- Top front cover of an instrument's console. It carries the emergency stop and a reset button.
- Datum: x back from the cover's front face, y from the middle, z up from the joint with the sloping panel below.
- Stop switch: M22 neck at y 0, z 36. A palm may strike it with 150 N.
- Reset button: M16 neck at y 70, z 36.
- Roof panel: underside at z 70, with holes for M3 screws at x 14, y ±120.
- Side panels: inner faces at y ±188.5, each with a hole for an M3 screw at x 16.5, z 60.
- All those screws come from outside, and nobody can hold a nut behind them.
- Nothing else supports the lower edge.
- Visible, indoors; 30 a year.

This is a shallow tray, open at the bottom: a face with flanges at the top and both sides. I cut it from 2 mm aluminium 5052, fold it and powder coat it.

The flanges run 26 back from the face. That takes in the screws at 14 and 16.5 with room for clinch nuts, whose 4.2 holes are cut in the flat. The nuts stay in the sheet, so the screws can be driven from outside. At the top corners the side flanges are widened by 1.8, and so is the top flange at both ends, which leaves 0.3 between them. With the side flanges alone widened, a slit of 2 would stay open at each end of the top flange.

The switches get holes of 22.3 and 16.2. A blow of 150 N lands 30 below the top bend and makes 4.5 N m. Over a strip 100 wide that gives 4,500 / (100 × 2² / 6) = 68 MPa, which the sheet bears without a stiffener.

The lower edge stops 0.3 short of the sloping panel.

The model, in FreeCAD:

```python
"""Console head.

It lies flat with its front face up, on z = 2. Here x is the brief's y, y is the brief's z plus 827, and z is 2 minus the brief's x.
HEAD_HOLES count x forward, to 422 at the front face.
"""

import FreeCAD as App
import Part
from FreeCAD import Vector

WIDTH = 381
HEIGHT = 901
T = 2  # the sheet's thickness, and the inside radius of its bends
BEND, EAR = 2 * T, T - 0.2  # a bend's outside radius; how far a flange runs on to close a corner
SIDE = WIDTH / 2 - T
TIGHT_SEAM = 0.3
ROOF_Z = HEIGHT - 2 * T
CLINCH = {3: 4.2, 4: 5.4, 5: 6.4}
FREE_PLAY = 0.2
KNEE_X = 422
KNEE_Z = 827
CONSOLE_FLANGE = 22
CONSOLE_INSET = 16.5
HEAD_SCREW_Z = 887
STOP_Z = 863
RESET_Y, RESET_D = 70, 16
STOP_HOLE = 22.3
UP = Vector(0, 0, 1)
HEAD_HOLES = [(408, -120), (408, 120)]


def fold(start, end, flat, ears=(0, 0)):
    """A flange folded down on an edge of a sheet that lies on z = 0, to the left of that edge.

    Ears widen the flat at the start and at the end, to close a corner.
    """
    start, end = Vector(*start, 0), Vector(*end, 0)
    along = (end - start).normalize()
    out = along.cross(UP)

    section = Part.Face(Part.makePolygon([start, end, end + UP * T, start + UP * T, start]))
    bend = section.revolve(start - UP * T, along, 90)

    a = start - along * ears[0] + out * T - UP * T
    b = end + along * ears[1] + out * T - UP * T
    section = Part.Face(Part.makePolygon([a, b, b + out * T, a + out * T, a]))
    return [bend, section.extrude(UP * -flat)]


half, low, high = SIDE - BEND, KNEE_Z + TIGHT_SEAM, ROOF_Z - BEND
sheet = Part.makeBox(2 * half, high - low, T, Vector(-half, low, 0))
flanges = (
    fold((half, low), (half, high), CONSOLE_FLANGE, ears=(0, EAR))
    + fold((-half, high), (-half, low), CONSOLE_FLANGE, ears=(EAR, 0))
    + fold((half, high), (-half, high), CONSOLE_FLANGE, ears=(EAR, EAR))
)
part = sheet.multiFuse(flanges).removeSplitter()

holes = [
    Part.makeCylinder(STOP_HOLE / 2, T, Vector(0, STOP_Z, 0)),
    Part.makeCylinder((RESET_D + FREE_PLAY) / 2, T, Vector(RESET_Y, STOP_Z, 0)),
    Part.makeCylinder(CLINCH[3] / 2, 2 * SIDE, Vector(-SIDE, HEAD_SCREW_Z, T - CONSOLE_INSET), Vector(1, 0, 0)),
]
for x, y in HEAD_HOLES:
    holes.append(Part.makeCylinder(CLINCH[3] / 2, T, Vector(y, ROOF_Z - T, x - KNEE_X + T), Vector(0, 1, 0)))

result = part.cut(holes)
Part.show(result)
```
